This gear drives the hollow input shaft of a reducer that rolls a robot's forearm. The shaft is Ø76 outside, with six M4 threads on Ø64 in its end face. Taking that face as zero and measuring away from the reducer, a pinion of 28 teeth, module 2, meshes from 2 mm inside it to 12 mm outside, at a centre distance of 84 mm. Another gear turns at a different speed from 14 mm on, and its Ø48 hub passes right through the middle. The gear sees 19 N·m at peak and up to 2,500 rpm in grease. Yearly need: 300.

With 84 mm between centres and 28 teeth on the pinion, the gear needs 56 teeth. It is turned and hobbed from 16MnCr5 and case hardened. Its teeth carry only 19 / 0.056 = 340 N.

There is little length to spare, so the gear grips the shaft from outside. A Ø76 recess 4 mm deep slips over the shaft's end and centres it; this bore is ground after hardening, because it decides how true the teeth run. In a sharp inner corner the wheel would leave metal, on which the shaft's edge would ride before the web is seated. So the bore has a groove 1 mm wide and 0.3 mm deep at its floor, turned before hardening; behind the 0.8 mm lead-in, 2.2 mm of it are left to centre the gear. The Ø90 collar round it stands 2 mm out of the teeth.

Six M4 screws pull the 12 mm web against the shaft. At 4 kN each and a friction of 0.1 they hold 6 × 4,000 × 0.1 × 0.032 = 77 N·m, so no key is needed. Their heads are sunk 5 mm, clear of the gear that turns 2 mm away. The Ø52 bore leaves 2 mm all round the other gear's hub.

CAD program (CadQuery, mm):

```python
"""J4 gear. Z runs along its axis toward the reducer, and the end face of the reducer's shaft lies at z = 118."""

import math
import cadquery as cq

LEAD_IN = 0.8


def polar(r, angle):
    return r * math.cos(math.radians(angle)), r * math.sin(math.radians(angle))


J4_GEAR_BORE = 76
WRIST_MODULE = 2
WRIST_TEETH = 56
WRIST_GEAR_W = 14
J4_PLANE = 106
J4_HUB_HOLES = (6, 64)  # count and pitch circle diameter


def chamfered(points):
    """A turned section (radius, length); a third number chamfers that corner."""
    out = []
    for before, p, after in zip(points[-1:] + points[:-1], points, points[1:] + points[:1]):
        if len(p) == 2:
            out.append(p)
        else:
            out += [tuple(round(a + (b - a) * p[2] / math.dist(p[:2], q[:2]), 4) for a, b in zip(p[:2], q[:2])) for q in (before, after)]
    return out


def half_tooth(module, teeth, r, backlash):
    """Half the angle that an involute tooth takes at radius r."""
    involute = lambda a: math.tan(a) - a
    base = module * teeth / 2 * math.cos(math.radians(20))
    return (math.pi / 2 - backlash / module) / teeth + involute(math.radians(20)) - involute(math.acos(min(base / r, 1)))


BACKLASH = 0.1  # flanks are hobbed and hardened but not ground, for want of a gear grinder


def gear_outline(module, teeth, level):
    """Involute teeth of 20 degrees, the first on the x axis."""
    pitch = module * teeth / 2
    root, radii = pitch - 1.25 * module, [pitch + module * k for k in (-0.85, -0.4, 0, 0.5, 1)]
    flank = [(r, math.degrees(half_tooth(module, teeth, r, BACKLASH))) for r in radii]
    foot = min(flank[0][1] + math.degrees(0.22 * module / root), 170 / teeth)
    outline = cq.Workplane("XY", origin=(0, 0, level)).moveTo(*polar(root, -foot))
    for k in range(teeth):
        a = 360 * k / teeth
        up, down = [polar(r, a - w) for r, w in flank], [polar(r, a + w) for r, w in flank[::-1]]
        outline = (
            outline.spline(up, includeCurrent=True)
            .threePointArc(polar(radii[-1], a), down[0])
            .spline([*down[1:], polar(root, a + foot)], includeCurrent=True)
            .lineTo(*polar(root, a + 360 / teeth - foot))
        )
    return outline.close()


def tooth_gaps(module, teeth, start, end):
    blank = cq.Workplane("XY", origin=(0, 0, start)).circle(module * (teeth / 2 + 2)).extrude(end - start)
    return blank.cut(gear_outline(module, teeth, start).extrude(end - start))


C = 0.5


def tip(module, teeth):
    return module * (teeth / 2 + 1)


GEAR_TIP = tip(WRIST_MODULE, WRIST_TEETH)
J4_SHAFT_END = J4_PLANE + WRIST_GEAR_W - 2
J4_RELIEF = (1, 0.3)  # width and depth of the groove at the bore's floor, where the grinding wheel runs out
J4_WHEEL = [(26, J4_PLANE, C), (GEAR_TIP, J4_PLANE, C), (GEAR_TIP, J4_PLANE + WRIST_GEAR_W, C), (45, J4_PLANE + WRIST_GEAR_W), (45, J4_SHAFT_END + 4, C),
            (J4_GEAR_BORE / 2, J4_SHAFT_END + 4, LEAD_IN), (J4_GEAR_BORE / 2, J4_SHAFT_END + J4_RELIEF[0]), (J4_GEAR_BORE / 2 + J4_RELIEF[1], J4_SHAFT_END + J4_RELIEF[0]),
            (J4_GEAR_BORE / 2 + J4_RELIEF[1], J4_SHAFT_END), (26, J4_SHAFT_END)]

gear = (
    cq.Workplane("XZ")
    .polyline(chamfered(J4_WHEEL))
    .close()
    .revolve(360, (0, 0, 0), (0, 1, 0))
    .cut(tooth_gaps(WRIST_MODULE, WRIST_TEETH, J4_PLANE, J4_PLANE + WRIST_GEAR_W))
    .faces("<Z")
    .workplane(origin=(0, 0, J4_PLANE))
    .polarArray(J4_HUB_HOLES[1] / 2, 0, 360, J4_HUB_HOLES[0])
    .cboreHole(4.5, 8, 5)
)

result = gear
```
